We need the ported rear half of a vane actuator's housing. Datum: shaft axis, unit's mounting face z=0, +z rearward; angles from +y, anticlockwise from behind.

- Front half: 50 mm round, flat joint at z=18, O-ring 34.5x1 between. On a 43 mm circle: M5 screws at 60/180/300°, heads 7x4.6 seated at z=34.5; 3 mm dowels at 90/210°, 6 mm in each half.
- Chamber: 33 mm bore, 33.7 at the joint over 1.3 mm; end wall z=34 with a 2 mm corner radius, 45° cone from 10 to 9.2 mm. The vanes' rubber lips seal on bore, corner and end wall, a rubber collar round their hub on the cone.
- Stopper pegs, 1.45 mm into that wall: 4.6 mm at (±4.1, 11.3), 3 mm at (±3.8, −11.3).
- Air fittings: M5, 4 mm studs, x=±7, z=26, facing +y; the stopper below is hollow there.
- Bearing 8x12x3.5 from z=38.2, 0.76 mm back-up ring, O-ring 8.6x1.2 on a 9 mm shaft.
- Rear cover: seated at z=40, 7.8 mm tabs and M5 screws at 0/120/240°, tabs standing at z=34.5 on feet chamfered to 7 mm. M4 mounting screws can take these screws' place, right through both halves.

Air 1 MPa, proof 1.5, to 60 °C; 20,000 yearly.

Ports, screw seats and a bearing all crowd round one 33 mm bore, so the shape comes from a die in aluminium A380. The joint face with its groove, the port face, the bore with its end wall, seats, holes and threads are then cut.

The joint O-ring lies in a face groove 0.8 mm deep, which squeezes its 1 mm cord by 20 %. Inside the groove a 0.45 mm land closes the bore against the front half and parts the chambers.

Each port is threaded 6.6 mm deep, enough for the 4 mm stud with the tap's lead below. A 2 mm throttle in its floor leads into the stopper's hollow.

Six equal pockets, open to the rim, take three screw heads and three cover tabs. Their flat floors at z=34.5 are about 7.1 mm wide between rounded corners, just enough for a 7 mm head. The dowels press into 2.98 mm holes here and slide in the other half.

The bearing sits partly in a boss 16 mm across and 2 mm high, with about 2 mm of wall round it. A 2 mm ring recess and cored pockets thin the heavy sections.

The part in build123d (millimetres):

```python
"""Rear body. The ported half. The screws clamp the land round its bore, which parts the chambers; the O-ring behind it seals to the outside."""

import math
from build123d import *

body_draft, core_draft, mould_draft = 1.1, 3, 0.6
seam = 0.15
edge = 0.4
lead = 0.3
cast_r = 0.6
body_d, body_len, split = 50, 40, 18
grip, notch_w, notch_r = 34.5, 8.5, 0.8  # floor, width and rounded mouth of the screw pockets
pad_w = 24
pad_face = 25
pad_lean = 10
pad_r = 0.6
port_gap, port_z, throttle_d = 14, 26, 2  # ports M5 x 0.8
port_thread, port_depth = 6.6, 7.8  # 5 of full thread above the tap's lead, for a fitting's 4 mm stud
pilot_d = 16
rear_boss_h = 2
bolt_circle, rear_thread = 43, 12  # PCD 43: three holes threaded M5 x 0.8 from the rear, three clear for M5 screws
mount_angles, screw_angles = (0, 120, 240), (60, 180, 300)
coring_angles = (30, 90, 150, 210, 270, 330)  # pockets that keep the cast wall even
coring_w, coring_span, coring_depth = 3.8, 26, 11
rear_coring_span, rear_coring_depth = 14, 6
port_coring_angle, port_coring_span = 41, 4  # shorter beside the ports
dowel_coring_angle, dowel_coring_span = 13, 1  # one on each side of a dowel
dish_in, dish_out, dish_depth = 19, 31, 2  # ring recess in the rear face
bore_d = 33
hub_d = 10
chamber_to = 34
corner_r = 2
bore_lead, bore_lead_len = 0.35, 1.3  # 15 degree lead-in of each half, wider than the seals that enter it
joint_groove_d, joint_groove_w, joint_groove_depth = 35.8, 1.2, 0.8  # behind the land that closes the bore
dowel_d = 3
dowel_seat = 6
dowel_angles = (90, 210)
dowel_press = 0.02
ream_stock, chip_room = 0.2, 0.6
shaft_hole_d = 9.2
gland_d = 11
gland_len = 1.6
backup_t = 0.76
bearing_od = 12
bearing_w = 3.5
seat_press = 0.015
resin_peg_d = 4.6
metal_peg_d = 3
resin_peg_x, metal_peg_x, peg_y = 4.1, 3.8, 11.3
peg_fit, peg_hole_depth = 0.2, 1.6
m5 = 5
m5_core = 4.2
m5_clear = 5.2
m5_mouth = 5.3
bolt_r, bore_r, hub_r = bolt_circle / 2, bore_d / 2, hub_d / 2
rear_bearing_z = body_len + rear_boss_h - lead - bearing_w
rear_floor = rear_bearing_z - backup_t


def slope(angle):
    return math.tan(math.radians(angle))


def polar(r, angle):
    return (-r * math.sin(math.radians(angle)), r * math.cos(math.radians(angle)))


def skin_r(z):
    """Radius of the cast skin, which falls away from the joint."""
    return body_d / 2 - abs(z - split) * slope(body_draft)


peg_seats = {round(d + peg_fit, 1): [(x, y), (-x, y)] for d, x, y in ((resin_peg_d, resin_peg_x, peg_y), (metal_peg_d, metal_peg_x, -peg_y))}
dowels = [polar(bolt_r, angle) for angle in dowel_angles]
dowel_corings = [(dowel_coring_span, angle + side * dowel_coring_angle) for angle in dowel_angles for side in (1, -1)]
front_corings = [(coring_span, angle) for angle in coring_angles if angle not in dowel_angles] + dowel_corings
rear_corings = [(span, angle) for span, angle in front_corings if angle in coring_angles[1:-1]] + dowel_corings
rear_corings += [(port_coring_span, side * port_coring_angle) for side in (1, -1)]


def outline(points, plane=Plane.XZ):
    """A closed outline. On the default plane its points are (radius, z); a third number rounds that corner."""
    with BuildSketch(plane) as sketch:
        with BuildLine():
            Polyline(*[p[:2] for p in points], close=True)
        make_face()
        for u, v, radius in [p for p in points if len(p) == 3]:
            fillet(sketch.vertices().sort_by_distance((u, v, 0))[0], radius)
    return sketch.sketch


def u_shape(z, width, angle):
    """A U about a hole of the bolt circle, open to the rim."""
    with BuildSketch(Plane.XY.offset(z)) as sketch:
        with Locations(polar(bolt_r + width / 2, angle)):
            SlotCenterToCenter(width, width, rotation=angle + 90)
    return sketch.sketch


def kidney(z, width, span, angle=0):
    """A curved slot on the bolt circle."""
    with BuildSketch(Plane.XY.offset(z)) as sketch:
        SlotArc(Edge.make_circle(bolt_r, start_angle=angle + 90 - span / 2, end_angle=angle + 90 + span / 2), width)
    return sketch.sketch


def coring(mouth, depth, span, angle):
    """A drafted pocket between two screw holes; a negative depth runs toward the front."""
    with BuildPart() as pocket:
        extrude(kidney(mouth, coring_w, span, angle), depth, taper=core_draft)
        fillet(pocket.edges().group_by(Axis.Z)[-1 if depth > 0 else 0], cast_r)
    return pocket.part


def notch(angle):
    """The pocket of a screw head or a tab in the rear face."""
    with BuildPart() as pocket:
        depth = body_len - grip
        extrude(u_shape(body_len, notch_w + depth * slope(core_draft), angle), -depth, taper=core_draft)
        fillet(pocket.edges().group_by(Axis.Z)[0], cast_r)
        extrude(u_shape(body_len, 2 * notch_w, angle), 1)
        fillet(pocket.faces().filter_by(Plane.XY).sort_by(Axis.Z)[1].inner_wires()[0].edges(), notch_r)
    return pocket.part


def pad_section(z, inset=0):
    top, deep = pad_face - inset, 5
    half = pad_w / 2 - inset - abs(z - split) * slope(mould_draft)
    foot = half + deep * slope(pad_lean)
    return outline([(-foot, top - deep), (foot, top - deep), (half, top, pad_r), (-half, top, pad_r)], Plane.XY.offset(z))


def pad(end):
    """One half's share of the port pad: a broken edge at the joint, and a rounded one at its end."""
    with BuildPart() as share:
        broken = seam * 2 / 3
        loft([pad_section(split, broken), pad_section(split + math.copysign(broken, end - split)), pad_section(end)], ruled=True)
        rim = share.edges().group_by(Axis.Z)[-1 if end > split else 0]
        fillet(rim.sort_by(Axis.Y)[1:], edge)
    return share.part


def chamber(wall_z):
    """(radius, z) from the joint face to the shaft hole: lead-in, bore, end wall and the cone on which a collar seals."""
    way, hole = math.copysign(1, wall_z - split), shaft_hole_d / 2
    return [(bore_r + bore_lead, split), (bore_r, split + way * bore_lead_len), (bore_r, wall_z, corner_r), (hub_r, wall_z), (hole, wall_z + way * (hub_r - hole))]


def bearing_room(floor):
    """(radius, z) from the shaft hole outward: O-ring gland, and the seat of back-up ring and bearing, each with its lead-in."""
    way, gland, seat = math.copysign(1, floor - split), gland_d / 2, (bearing_od - seat_press) / 2
    mouth = backup_t + bearing_w
    steps = [(shaft_hole_d / 2, -gland_len), (gland, -gland_len), (gland, -edge), (gland + seam, 0), (seat, 0), (seat, mouth), (seat + lead, mouth + lead)]
    return [(r, floor + way * out) for r, out in steps]


def blind_hole(d, depth, drill=0):
    """A hole from z = 0 down, with a lead-in and a flat floor; under a reamed one, its drill has gone on."""
    with BuildPart() as hole:
        end = depth + chip_room
        floor = [(drill / 2, -depth), (drill / 2, -end), (0, -end - drill / 2 / slope(59))] if drill else [(0, -depth)]
        revolve(outline([(0, seam), (d / 2 + lead + seam, seam), (d / 2, -lead), (d / 2, -depth), *floor]), Axis.Z)
    return hole.part


def locating_holes(wall_z, d, depth):
    """The seats of the stoppers' pegs in an end wall, and of the dowels in the joint face."""
    facing = (0, 0, 0) if wall_z < split else (180, 0, 0)
    with BuildPart() as holes:
        for seat_d, spots in peg_seats.items():
            with Locations(*[Location((*at, wall_z), facing) for at in spots]):
                add(blind_hole(seat_d, peg_hole_depth))
        with Locations(*[Location((*at, split), facing) for at in dowels]):
            add(blind_hole(d, depth, dowel_d - ream_stock))
    return holes.part


with BuildPart() as body:
    top, floor, lean = body_len + rear_boss_h, body_len - dish_depth, dish_depth * slope(2 * core_draft)
    skin = [(body_d / 2 - seam, split), (skin_r(split + seam), split + seam), (skin_r(body_len), body_len, cast_r)]
    dish = [(dish_out / 2, body_len), (dish_out / 2 - lean, floor, 2 * cast_r), (dish_in / 2 + lean, floor, 2 * cast_r), (dish_in / 2, body_len)]
    boss = [(pilot_d / 2, body_len, cast_r), (pilot_d / 2 - rear_boss_h * slope(core_draft), top, edge)]
    revolve(outline([*skin, *dish, *boss, *bearing_room(rear_floor)[::-1], *chamber(chamber_to)[::-1]]), Axis.Z)
    with BuildSketch(Plane.XY.offset(split)):
        Circle((joint_groove_d + joint_groove_w) / 2)
        Circle((joint_groove_d - joint_groove_w) / 2, mode=Mode.SUBTRACT)
    extrude(amount=joint_groove_depth, mode=Mode.SUBTRACT)
    add(pad(grip))
    for span, angle in rear_corings:
        add(coring(split, coring_depth, span, angle), mode=Mode.SUBTRACT)
    for angle in coring_angles:
        add(coring(body_len, -rear_coring_depth, rear_coring_span, angle), mode=Mode.SUBTRACT)
    # Screw pockets, open to the rim
    for angle in mount_angles + screw_angles:
        add(notch(angle), mode=Mode.SUBTRACT)
    with Locations(*[(*polar(bolt_r, angle), grip) for angle in screw_angles]):
        Hole(m5_clear / 2, grip - split)
    # Mounting holes: an M4 screw passes through, and the cover screws use their rear thread
    with Locations(*[(*polar(bolt_r, angle), grip) for angle in mount_angles]):
        CounterBoreHole(m5_core / 2, m5 / 2, rear_thread, grip - split)
    add(locating_holes(chamber_to, dowel_d - dowel_press, dowel_seat), mode=Mode.SUBTRACT)
    # Ports A and B, each with a fixed throttle in its floor
    cone, through = port_depth + (m5_core - throttle_d) / 2 / slope(59), pad_face - bore_r + 4
    port = [(0, 0), (m5_mouth / 2, 0), (m5 / 2, (m5_mouth - m5) / 2), (m5 / 2, port_thread), (m5_core / 2, port_thread), (m5_core / 2, port_depth),
            (throttle_d / 2, cone), (throttle_d / 2, through), (0, through)]
    for x in (-port_gap / 2, port_gap / 2):
        plane = Plane((x, pad_face, port_z), x_dir=(1, 0, 0), z_dir=(0, 0, -1))
        revolve(outline(port, plane), Axis(plane.origin, (0, 1, 0)), mode=Mode.SUBTRACT)

result = body.part
```
